Flat twin cable is pushed through a round window in a plier handle and must come out as two separate cores. This part does the parting.
- The window is 12 mm across, in a plate 3 mm thick, hardened to about 52 HRC.
- Two opposite slots, 0.7 mm wide, run through the plate and widen the window to 13.7 mm along one diameter.
- Cable enters from the front with up to 100 N, and may be tugged back with as much.
- Nothing may come loose, and the part isn't replaced in service. Both faces of the plate can be reached at assembly.
- Damp sites. One per tool, 100,000 tools a year.

The push and the tug need a hold on each face of the plate. Stainless 420 strip, 0.6 mm thick, is blanked to 13.6 mm to drop into the slots from the front.

Two ears, 14.8 mm over their ends, lie on the front face. Each overlaps the plate by 0.55 mm, so half of the 100 N push gives 50 / (0.55 × 0.6) = 152 MPa. Behind, two tails are upset to heads 1.6 mm across and 0.4 mm high, which take the tug and end the play in the slots.

The plate is too hard to stake, so the blade's own ends must stay soft. Only its middle 10 mm is hardened, by induction. That leaves a soft millimetre at each end of the 12 mm edge, where little cutting is done.

The edge is ground at 15° from each side, lies level with the plate's front face, and is blackened with the rest.

The model, in CadQuery:

```python
"""Splitter blade. Lying flat, with the edge on +y. As staked if tail is 0; otherwise as blanked, with tails of the length tail."""

from math import radians, tan
import cadquery as cq

STRIP = 3.0
WINDOW_D = 12
BLADE_L, BLADE_T, BLADE_BEVEL, EAR_SPAN, EAR_H = 13.6, 0.6, 15, 14.8, 0.8
BLADE_TAIL_W, STAKE_D, STAKE_H = 1, 1.6, 0.4  # a tail, and the head that it is upset to
tail = 0

run = BLADE_T / 2 / tan(radians(BLADE_BEVEL))
ears = (
    cq.Workplane("XY", origin=(0, (STRIP + EAR_H) / 2, 0))
    .rarray((EAR_SPAN + WINDOW_D) / 2, 1, 2, 1)
    .rect((EAR_SPAN - WINDOW_D) / 2, EAR_H)
    .extrude(BLADE_T / 2, both=True)
)
bevel = (
    cq.Workplane("YZ")
    .polyline([(STRIP / 2, 0), (STRIP / 2, BLADE_T / 2), (STRIP / 2 - run, BLADE_T / 2)])
    .close()
    .extrude(WINDOW_D / 2, both=True)
)
part = cq.Workplane("XY").box(BLADE_L, STRIP, BLADE_T).union(ears).cut(bevel).cut(bevel.mirror("XY"))

ends = cq.Workplane("XZ", origin=(0, -STRIP / 2, 0)).rarray(BLADE_L - BLADE_TAIL_W, 1, 2, 1)
if tail:
    part = part.union(ends.rect(BLADE_TAIL_W, BLADE_T).extrude(tail))
else:
    part = part.union(ends.circle(STAKE_D / 2).extrude(STAKE_H))
    part = part.faces("<Y").edges().fillet(STAKE_H / 2)

result = part
```
